A toy pod needs an inner floor that a pilot figure stands in and that hides the electrics. Datum: centre of the pod's ball, z up, nose toward −y, mm.

- It rests on the hull's rim at z 0, inside a canopy of inner radius 38.4 that swings up about y −51.
- Pilot: 60 tall, boots 28 across, shoulders 30 above his soles, arms that turn. He stands over a screw head.
- That screw (journal 12, flange 21) clamps the floor to the hull, with its flange at z −25.
- Lamp housings: axes x ±23, z 0, radius 8.5, from y −58. The hull has their lower halves, with lens grooves and bearings for the canopy's 4 mm hinge pins. Each pin carries an O-ring, 4 × 1.5, at x ±17.4, whose friction holds the canopy.
- Tapping screws, 2.2 × 6.5, come from below at (±23, −43, −3.5) and (±12.2, 25, −6.5).
- A push button, 6.4 across, comes up at (21.2, −21.2).
- Circuit board below: top at z −9, inner radius 19.5.
- A child tightens the screw with 0.8 N m. 50,000 a year.

The pilot's height fixes the depth. With his soles at z −25 his helmet ends at z 35, which leaves 3.4 mm under the canopy.

The floor is a 1.8 mm ABS plate, injection moulded in one piece with a stepped pit. The pit is 32 mm across round the boots and widens to 48 mm from z −4.5 up, to give the arms room. They can't hang down: the hands reach 26 mm from the pilot's axis, past the pit's 24 mm, and stop on the floor about 3° below level. From there the arms turn over his head and as far down behind him. Its outer radius of 17.8 mm clears the board. The screw passes through the pit's bottom and clamps it straight onto the hull, so the thin floor isn't bent.

The upper halves of the lamp housings belong to this piece. Screwing it down closes the lens grooves and the hinge bearings together. Their inner ends are cut back where the canopy swings past.

A domed dashboard of 20 mm radius rises in front of the pilot. The button has 0.2 mm of play a side, and a dummy pad on the other side matches it.

CAD program (CadQuery, mm):

```python
"""Cockpit. The cockpit's floor, with the pilot's pit, the dashboard and the upper halves of the lamp housings."""

import math
import cadquery as cq

SIDES = (1, -1)  # left, right
WALL = 1.8
DRAFT = 1
PLAY = 0.2  # a side, in running fits
GLUE = 0.1  # a side, in cemented seats
THROUGH = 200
JOURNAL_R = 6
BORE_R = JOURNAL_R + PLAY
SMALL_RING = 4
RING_GAP, RING_GROOVE = 1.15, 2.1
RING_RELIEF = 0.4  # a split groove is this much wider at its joint, which then can't nip the ring
PILOT_D = 1.7
PILOT_DEPTH = 6.3
BOSS_D = 4.6


def polar(radius, angle):
    return radius * math.cos(math.radians(angle)), radius * math.sin(math.radians(angle))


def turned(*corners, plane="XZ", origin=(0, 0, 0)):
    """Revolves corners (radius, height), or (radius, height, rounding), about a plane's y axis."""
    points = [c[:2] for c in corners]
    profile = cq.Sketch().polygon([*points, points[0]])
    for corner in corners:
        if len(corner) > 2:
            nearest = cq.selectors.NearestToPointSelector((*corner[:2], 0))
            profile = profile.vertices(nearest).fillet(corner[2]).reset()
    return cq.Workplane(plane, origin=origin).placeSketch(profile).revolve(360, (0, 0, 0), (0, 1, 0))


def post(origin, d, length, draft=0):
    """A round post or hole, d across at its foot, that narrows upward; it widens with a negative draft."""
    top = d / 2 - length * math.tan(math.radians(draft))
    return turned((0, 0), (d / 2, 0), (top, length), (0, length), origin=origin)


def pin_seat(y, length, ring):
    """Split bearing of a level hinge pin, with the groove of a small ring at that distance along it."""
    radius = SMALL_RING / 2 + RING_GAP
    x, z = polar(radius - 0.05, 35)
    tip = radius + RING_RELIEF
    bearing = cq.Workplane("YZ", origin=(0, y, 0)).circle(SMALL_RING / 2 + PLAY).extrude(length)
    groove = cq.Workplane("YZ", origin=(ring, y, 0)).circle(radius).extrude(RING_GROOVE / 2, both=True)
    relief = (
        cq.Workplane("YZ", origin=(ring, y, 0))
        .polyline([(x, -z), (tip, 0), (x, z), (-x, z), (-tip, 0), (-x, -z)])
        .close()
        .extrude(RING_GROOVE / 2, both=True)
    )
    return bearing.union(groove).union(relief)


BALL_R = 40
LAMP_X, LAMP_R, LAMP_Y, LAMP_WALL = 23, 8.5, -58, 1.5
LENS_R = 6.2
LENS_RIM = (1.4, 2.5)
BAR_Y = -51
COCKPIT_R = 37.8
BAR_RING_X = 17.4
BAR_SEAT_X = 19.8
WELL_R, WELL_STEP, PIT_R, PIT_FLOOR = 24, -4.5, 16, -25
DASH_R, DASH_AT = 20, (0, -20, -9.5)
BUTTON_AT = polar(30, -45)
BUTTON_D = 6.4
COCKPIT_JOINTS = [(side * x, y, z) for side in SIDES for x, y, z in ((LAMP_X, -43, -3.5), (12.2, 25, -6.5))]


def lamp_body():
    return turned((0, 0), (LAMP_R - 1.2, 0.05), (LAMP_R, 1, 0.8), (LAMP_R, 38), (0, 38),
                  plane="XY", origin=(LAMP_X, LAMP_Y, 0))


def lamp_hollow():
    """A lamp housing's inside, with the groove that traps the lens, and the bearing of the canopy's pin."""
    bore, length = LAMP_R - LAMP_WALL, 36
    front, back = LENS_RIM[0] - GLUE, LENS_RIM[1] + GLUE
    hollow = turned((0, -1), (LENS_R + GLUE, -1), (LENS_R + GLUE, front - 0.05), (bore, front), (bore, back),
                    (bore - 1, back + 0.05), (bore - 1, back + 1), (bore, back + 1.1), (bore, length), (0, length + 0.2),
                    plane="XY", origin=(LAMP_X, LAMP_Y, 0))
    spread = 2 * LAMP_R * math.tan(math.radians(0.6))
    seat = (
        cq.Workplane("XY", origin=(BAR_SEAT_X - 4, BAR_Y + 0.3, 0))
        .rect(8, 9)
        .workplane(offset=LAMP_R)
        .rect(8 + spread, 9 + spread)
        .loft()
    )
    return hollow.cut(seat).cut(seat.mirror("XY")).union(pin_seat(BAR_Y, LAMP_X, BAR_RING_X))


dash_plane = cq.Plane(origin=DASH_AT, xDir=(0, 1, 0), normal=(0, 0, 1))

lamp = lamp_body()
cockpit = (
    lamp.union(lamp.mirror("YZ"))
    # the canopy swings past here
    .cut(turned((0, WALL), (BALL_R + 0.5, WALL), (BALL_R + 3.2, LAMP_R + 1), (0, LAMP_R + 1)))
    .union(turned((0, 0), (COCKPIT_R, 0), (COCKPIT_R - 0.05, WALL - 0.7), (COCKPIT_R - 0.7, WALL), (0, WALL)))
    .union(cq.Workplane(dash_plane).sphere(DASH_R))
    .intersect(cq.Workplane("XY").box(THROUGH, THROUGH, THROUGH, centered=(True, True, False)))
    .union(post((-BUTTON_AT[0], BUTTON_AT[1], WALL), BUTTON_D, 0.5, 20))
)

dash_hollow = (
    cq.Workplane(dash_plane)
    .sphere(DASH_R - WALL)
    .cut(post((0, 0, 0), 2 * (WELL_R + WALL), DASH_R, -2 * DRAFT))
)
cockpit = cockpit.cut(dash_hollow)

hollow = lamp_hollow().cut(
    turned((0, -LAMP_R), (BALL_R - 1, -LAMP_R), (BALL_R + 5, LAMP_R), (0, LAMP_R))
)
cockpit = cockpit.cut(hollow).cut(hollow.mirror("YZ"))

cockpit = (
    cockpit
    .union(turned((0, PIT_FLOOR - WALL), (PIT_R + WALL - 0.3, PIT_FLOOR - WALL, 2.5), (PIT_R + WALL, WELL_STEP - WALL, 0.5),
                  (WELL_R + WALL - 0.2, WELL_STEP - WALL, 2.5), (WELL_R + WALL, 0), (0, 0)))
    .cut(turned((0, PIT_FLOOR), (PIT_R - 0.3, PIT_FLOOR, 0.8), (PIT_R, WELL_STEP, 2), (WELL_R - 0.2, WELL_STEP, 0.8),
                (WELL_R + 0.3, DASH_R), (0, DASH_R)))
    .cut(post((0, 0, PIT_FLOOR - WALL), 2 * BORE_R, WALL))
    .cut(post((*BUTTON_AT, 0), BUTTON_D + 2 * PLAY, WALL))
)

for joint in COCKPIT_JOINTS:
    roof = LAMP_R - 1.2 if joint in COCKPIT_JOINTS[::2] else 0.5
    cockpit = (
        cockpit
        .union(post(joint, BOSS_D, roof - joint[2], -0.7 * DRAFT))
        .cut(post(joint, PILOT_D + 0.1, max(PILOT_DEPTH, roof), 0.7 * DRAFT))
    )

result = cockpit
```
